This part hangs the lift gearmotor between the two girders of a travelling bridge. Datum is midway between the girders, level with their undersides. Their inner faces are at x = ±725 and they are 300 mm high. The lift shaft, 60 mm thick, passes through at x = 104, 335 mm up. The gearbox rides on that shaft. Its flange is 290 mm square with four holes for M16 bolts at 252 × 252 mm, centred on the shaft. It weighs 115 kg with its motor and reacts up to 2,520 N·m. The gearbox is lined up on the shaft at assembly and must never shift afterwards. One per machine, 40 a year.

The shaft lies above the girders, so the plate has to rise around it. I cut it from 10 mm S235 by laser, 1,450 mm wide to fill the gap. It is 280 mm high at its welded ends, with a hump to 485 mm behind the gearbox flange, which tops out at 480.

Between the girders the torque becomes a couple of 2,520 / 1.45 = 1.7 kN at each end, so the plate is lightly loaded. Two windows of 260 × 130 mm take out weight. The 75 mm strip left below each sees less than 10 MPa of direct stress.

An 80 mm hole clears the shaft. Four 17.5 mm holes give the bolts play while the gearbox finds its place. Two 8 mm dowel holes, 256 mm apart, are then reamed through flange and plate on the welded bridge, and the dowels keep it there.

CAD program (CadQuery, mm):

```python
"""Gearbox web."""

import cadquery as cq

CLEAR = {4: 4.5, 5: 5.5, 6: 6.6, 8: 9, 10: 11, 12: 13.5, 14: 16, 16: 17.5}  # clearance holes by thread
TRUCK_L = 1750
GIRDER_W = 150
GIRDER_H = 300
GIRDER_Z = 2455
GIRDER_X = (TRUCK_L - GIRDER_W) / 2
GIRDER_IN = GIRDER_X - GIRDER_W / 2
SHAFT_HOLE = 20
RAM_D = 100
DOWEL = (8, 30)
GEARBOX_DOWELS = 256
LIFT_MODULE = 6
LIFT_TEETH = 20
LIFT_SHAFT_D = 60
LIFT_SHAFT_Z = 2790
RAM_PITCH_X = RAM_D / 2 - LIFT_MODULE
LIFT_SHAFT_X = RAM_PITCH_X + LIFT_MODULE * LIFT_TEETH / 2
LIFT_T = 10
HUMP = (-130, 270, 2940)
HUMP_RUN = 150
WEB_WINDOW = (260, 130, 400)
LIFT_MOTOR = (220, 220, LIFT_SHAFT_D, 290, 20, 252, 16, 220, 340, 880)


def lift_web():
    """Spans from girder to girder and rises round the lift shaft."""
    (left, right, top), (window_w, window_h, window_x) = HUMP, WEB_WINDOW
    return (
        cq.Workplane("XY")
        .polyline([(-GIRDER_IN, 0), (GIRDER_IN, 0), (GIRDER_IN, GIRDER_H - 20), (right + HUMP_RUN, GIRDER_H - 20), (right, top - GIRDER_Z),
                   (left, top - GIRDER_Z), (left - HUMP_RUN, GIRDER_H - 20), (-GIRDER_IN, GIRDER_H - 20)])
        .close()
        .extrude(LIFT_T)
        .edges("|Z and (not <X) and (not >X)")
        .fillet(30)
        .faces(">Z")
        .workplane(origin=(0, 0, 0))
        .pushPoints([(-window_x, GIRDER_H / 2 - 10), (window_x, GIRDER_H / 2 - 10)])
        .slot2D(window_w, window_h)
        .cutThruAll()
    )


x, y = LIFT_SHAFT_X, LIFT_SHAFT_Z - GIRDER_Z
bore, spacing, bolt = LIFT_MOTOR[2], LIFT_MOTOR[5], LIFT_MOTOR[6]

result = (
    lift_web()
    .faces(">Z")
    .workplane(origin=(x, y, 0))
    .hole(bore + SHAFT_HOLE)
    .rarray(spacing, spacing, 2, 2)
    .hole(CLEAR[bolt])
    .rarray(GEARBOX_DOWELS, 1, 2, 1)
    .hole(DOWEL[0])
)
```
